- The last link of a crab puppet's front leg: a blade that fingers grip and push, looking like a crab's pointed leg.
- Datum: knee axis along y through the origin, blade plane y = 0, leg outward +x, belly side +z.
- It carries the knee's potentiometer: base at y = −8, shaft toward +y, terminals pointing 45° between −x and +z. Body 9.8 × 12 × 5.5 deep, collar 7 × 2, shaft 6 mm.
- The middle link grips the shaft. Its flat face is at y = 6.3; beside that stands a stop from y = 4.2 outward, radius 4.8 to 7.2, 50° wide, pointing to −x when the leg is straight.
- The knee must stop 130° to each side.
- Foot 45 to 50 mm from the axis.
- A finger may press the foot with 10 N, in the blade's plane or sideways.
- Keep it light: sensor drag alone holds the leg.
- 20 a year, used indoors.

I shape the blade as a sickle with a short heel, about 8 mm thick and 20 high at the knee, thinning to a spike that curves toward the belly. The foot lies 41 mm out and 24 up, 47.5 mm from the axis. Its end is rounded to 0.7 mm, since a nozzle leaves no sharper point.

PLA printed flat keeps the layers in the blade's plane, so a sideways push bends the strands and doesn't part the layers. Worst is the spike: 4 mm from the foot it is about 2.9 × 2.5 mm, and 10 N gives roughly 23 MPa, under half of PLA's strength.

The sensor sits between two low cheeks that take its torque. The seat is drilled: 7.1 mm for the collar, then 6.1 mm so that the link bears on the shaft itself and glue only keeps the sensor in.

For the stop I add a 50° dog pointing to +x, reaching y = 6. It clears the middle link's face by 0.3 mm and overlaps the other stop by 1.8 mm; 10 N at the foot puts 79 N there at 6 mm radius, or 18 MPa.

The model, in build123d:

```python
"""Tip link B."""

import functools
import math
from build123d import *

KNEE_BEND = 130  # to each side of the straight leg, 10 short of the sensor's own stops
POT_FRONT = 5.5
POT_BACK = 6.5
POT_WIDTH = 9.8
POT_HEIGHT = 5.5
FRAME_LENGTH = 8.6
SHAFT_END = 30
FLAT_LENGTH = 12
SEAT_Y, SEAT_PLAY, LEAD_IN = 2.5, 0.15, 0.4  # a sensor's seat, off the link's middle plane
CHEEK_HEIGHT, CHEEK_T, CHEEK_FOOT = 1.5, 1.5, (11, 14)  # the two walls that hold its frame
COLLAR_BORE, COLLAR_DEPTH, JOURNAL_BORE = 7.1, 2.2, 6.1  # behind the collar the link bears on the shaft itself
DOG_RADII = (4.8, 7.2)
DOG_BAND = (4.2, 6)
DRILL_POINT = 118
FRONT_TIP_ROWS = [(1, 1.5, 0, 10.3, 0, 3.9), (11, 1.2, 0, 10, 0, 3.9), (20, 2, 10, 8, 0, 3.5), (28, 5.5, 28, 5.4, 0, 2.9), (33.5, 10.5, 52, 3.2, 0, 2.2),
                  (37.5, 16.5, 64, 1.9, -0.2, 1.6), (41, 24, 70, 1, -0.5, 0.9)]
TIP_HEEL = 9.5
FOOT_R = 0.7  # a nozzle leaves no sharper point
KNEE_POT_ANGLE = 45  # between the knee sensor and its blade


def cos(degrees):
    return math.cos(math.radians(degrees))


def sin(degrees):
    return math.sin(math.radians(degrees))


def in_seat(joint, side=1):
    """A wired sensor's base, from the point at which its axis crosses the hip or tip link."""
    return Rot(0, KNEE_POT_ANGLE if joint == "knee" else 0, 0) * Rot(-90 * side, 0, 0) * Pos(0, 0, -SEAT_Y - POT_HEIGHT)


def even(rows, count):
    """Rows at even steps, on curves that pass through the given ones and don't overshoot them."""
    steps = [math.hypot(b[0] - a[0], b[1] - a[1], b[3] - a[3]) for a, b in zip(rows, rows[1:])]
    rates = [[(v - u) / h for u, v in zip(a, b)] for a, b, h in zip(rows, rows[1:], steps)]
    slopes = [rates[0], *([2 * p * q / (p + q) if p * q > 0 else 0 for p, q in zip(a, b)] for a, b in zip(rates, rates[1:])), rates[-1]]
    out = []
    for i in range(count):
        s, k = i * sum(steps) / (count - 1), 0
        while k < len(steps) - 1 and s > steps[k]:
            s, k = s - steps[k], k + 1
        t, h = s / steps[k], steps[k]
        out.append([(1 + 2 * t) * (1 - t) ** 2 * a + t * (1 - t) ** 2 * h * p + t * t * (3 - 2 * t) * b + t * t * (t - 1) * h * q
                    for a, b, p, q in zip(rows[k], rows[k + 1], slopes[k], slopes[k + 1])])
    return out


def round_end(row, depth, blunt=1):
    """Rows that close a link over depth beyond a row; blunt under 1 keeps its thickness longer."""
    x, z, heading, height, y, thickness = row
    return [(x + depth * sin(a), z, heading, height * cos(a), y, thickness * cos(a) ** blunt) for a in (20, 40, 55, 70, 82)]


def link_body(rows, fullness):
    """A smooth solid through oval sections; fullness 2 is an ellipse, 3 is nearly flat-sided."""
    oval = [[math.copysign(abs(v) ** (2 / fullness), v) if abs(v) > 1e-9 else 0 for v in (cos(a), sin(a))] for a in range(0, 360, 30)]
    with BuildPart() as body:
        for x, z, heading, height, y, thickness in even(rows, 24):
            with BuildSketch(Plane((x, y, z), x_dir=(-sin(heading), 0, cos(heading)), z_dir=(cos(heading), 0, sin(heading)))):
                with BuildLine():
                    Spline([(height * a, thickness * b) for a, b in oval], periodic=True)
                make_face()
        loft()
    return body.part


def sector(radius, middle, angle):
    with BuildSketch(mode=Mode.PRIVATE) as piece:
        with BuildLine():
            arc = CenterArc((0, 0), radius, middle - angle / 2, angle)
            Polyline(arc @ 1, (0, 0), arc @ 0)
        make_face()
    return piece.sketch


POINT_SLOPE = cos(DRILL_POINT / 2) / sin(DRILL_POINT / 2)
FLAT_Z = SHAFT_END - FLAT_LENGTH


def sensor_seat(place):
    """For the sensor whose base is at the place: a pad on the link, and the tool that cuts its pocket and its stepped bore.

    What the pocket leaves of the pad are two cheeks beside the frame. Collar and journal take the tilt, so the glue only keeps the sensor in.
    """
    collar_end = POT_HEIGHT + COLLAR_DEPTH
    with BuildPart(mode=Mode.PRIVATE) as pad:
        with BuildSketch(Plane.XY.offset(POT_HEIGHT + SEAT_Y)):
            RectangleRounded(*CHEEK_FOOT, 3.5)
        with BuildSketch(Plane.XY.offset(POT_HEIGHT - CHEEK_HEIGHT)):
            RectangleRounded(FRAME_LENGTH, POT_WIDTH + 2 * (SEAT_PLAY + CHEEK_T), 1)
        loft()
    with BuildPart(mode=Mode.PRIVATE) as tool:
        half, rim = POT_WIDTH / 2 + SEAT_PLAY, POT_HEIGHT - CHEEK_HEIGHT
        with BuildSketch(Plane.YZ.offset(-POT_BACK - SEAT_PLAY)):
            wall = [(half, POT_HEIGHT), (half, rim + LEAD_IN), (half + 2 * LEAD_IN, rim - LEAD_IN)]
            Polygon(*wall[::-1], *((-y, z) for y, z in wall), align=None)
        extrude(amount=POT_FRONT + POT_BACK + 2 * SEAT_PLAY)
        with BuildSketch(Plane.XZ):
            Polygon((0, POT_HEIGHT), (COLLAR_BORE / 2 + LEAD_IN, POT_HEIGHT), (COLLAR_BORE / 2, POT_HEIGHT + LEAD_IN), (COLLAR_BORE / 2, collar_end),
                    (JOURNAL_BORE / 2, collar_end + (COLLAR_BORE - JOURNAL_BORE) / 2 * POINT_SLOPE), (JOURNAL_BORE / 2, FLAT_Z), (0, FLAT_Z), align=None)
        revolve(axis=Axis.Z)
    return place * pad.part, place * tool.part


def knee_dog(middle, y0, y1):
    """Part of a ring about the y axis, centred at an angle from x. Two of them leave the knee its bend to each side."""
    with BuildPart(mode=Mode.PRIVATE) as dog:
        with BuildSketch(Plane.XZ.offset(-y1)):
            add(sector(DOG_RADII[1], middle, 180 - KNEE_BEND))
            Circle(DOG_RADII[0], mode=Mode.SUBTRACT)
        extrude(amount=y1 - y0)
    return dog.part


def tip_link(rows):
    blade = link_body([*round_end(rows[0], -TIP_HEEL, 1.1)[::-1], *rows], 2)
    pad, seat = sensor_seat(in_seat("knee"))
    dog = knee_dog(0, 0, DOG_BAND[1])
    with BuildPart() as link:
        add(blade)
        fillet(link.faces().filter_by(GeomType.PLANE).sort_by(Axis.Z)[-1].edges(), FOOT_R)
        add([pad, dog])
        add(seat, mode=Mode.SUBTRACT)
    return link.part


@functools.cache
def make_tip_link_b():
    return tip_link(FRONT_TIP_ROWS)


result = make_tip_link_b()
```
